Between the round column of a palletizing arm and its gripper frame we need a plate. All positions are from the column's axis.

Above: the column's foot, 144 mm across, with six M10 threads on a 120 mm circle, the first on the x axis. At y = ±29 it has reamed 6 mm holes for two dowels, 20 mm long, which stay in the plate and enter the foot by 10 mm. One is round; the other is a relieved pin, whose 5.93 mm head takes up an error in the distance between the holes. A hose and a lead with its plug come down the middle and need a 40 mm opening, which a grommet closes.

Below: two aluminium beams of 60 mm square profile, along x at y = ±100, flush under the plate. Each has a slot on top for M8 slot nuts, which can sit anywhere along it.

The foot's screws go in from below, between the beams. The plate carries 180 kg, and when the arm swings at full speed it is tilted with 700 N m. Yearly need: 300.

The plate hangs on the foot's screws, the outer of which lie at y = 52 mm, and the beams pull at 100 mm, so it bends over 48 mm. Tilting and weight put 700 / 0.2 + 883 = 4.4 kN on one beam. Across 240 by 15 mm, less two screw holes, that is 4,400 × 48 / 8,175 = 26 MPa. Aluminium 6061-T6 is ample and keeps weight off the arm.

The thickness of 15 mm leaves 3 mm under the dowel holes, which are drilled 12 mm deep and reamed for 10 mm. The dowels bring the gripper back to the same place.

In y the plate is 260 mm, to the outer faces of both beams. In x it is 240 mm, with the M8 screws at ±95 mm, clear of the foot and wide apart against tilting. The heads of the M10 screws end at y = 60 mm, while the beams begin at 70 mm.

Outline and the 40 mm bore are laser-cut; the holes are drilled in a jig, which holds them truer than the laser would.

CAD program (CadQuery, mm):

```python
"""Mount plate."""

import cadquery as cq

CLEAR = {3: 3.4, 4: 4.5, 5: 5.5, 6: 6.6, 8: 9, 10: 11, 12: 13.5, 16: 17.5, 20: 22}

FOOT_DOWELS, FOOT_DOWEL, FOOT_BORE = [(0, 29), (0, -29)], (6, 20), 40  # the screws go in from under the mount plate
FOOT_DOWEL_IN = FOOT_DOWEL[1] / 2
BEAMS_Y = (-560, -100, 100, 560)
MOUNT, MOUNT_T = (240, 260), 15

plate = (
    cq.Workplane("XY")
    .box(*MOUNT, MOUNT_T, centered=(True, True, False))
    .edges("|Z")
    .fillet(10)
    .faces(">Z")
    .workplane(origin=(0, 0, MOUNT_T))
    .tag("top")
    .hole(FOOT_BORE)
)

# foot screws
plate = plate.workplaneFromTagged("top").polarArray(120 / 2, 0, 360, 6).hole(CLEAR[10])

# foot dowels, drilled 2 deeper than they are reamed
plate = plate.workplaneFromTagged("top").pushPoints(FOOT_DOWELS).hole(FOOT_DOWEL[0], FOOT_DOWEL_IN + 2)

# frame screws
plate = plate.workplaneFromTagged("top").rarray(2 * 95, 2 * BEAMS_Y[2], 2, 2).hole(CLEAR[8])

result = plate
```
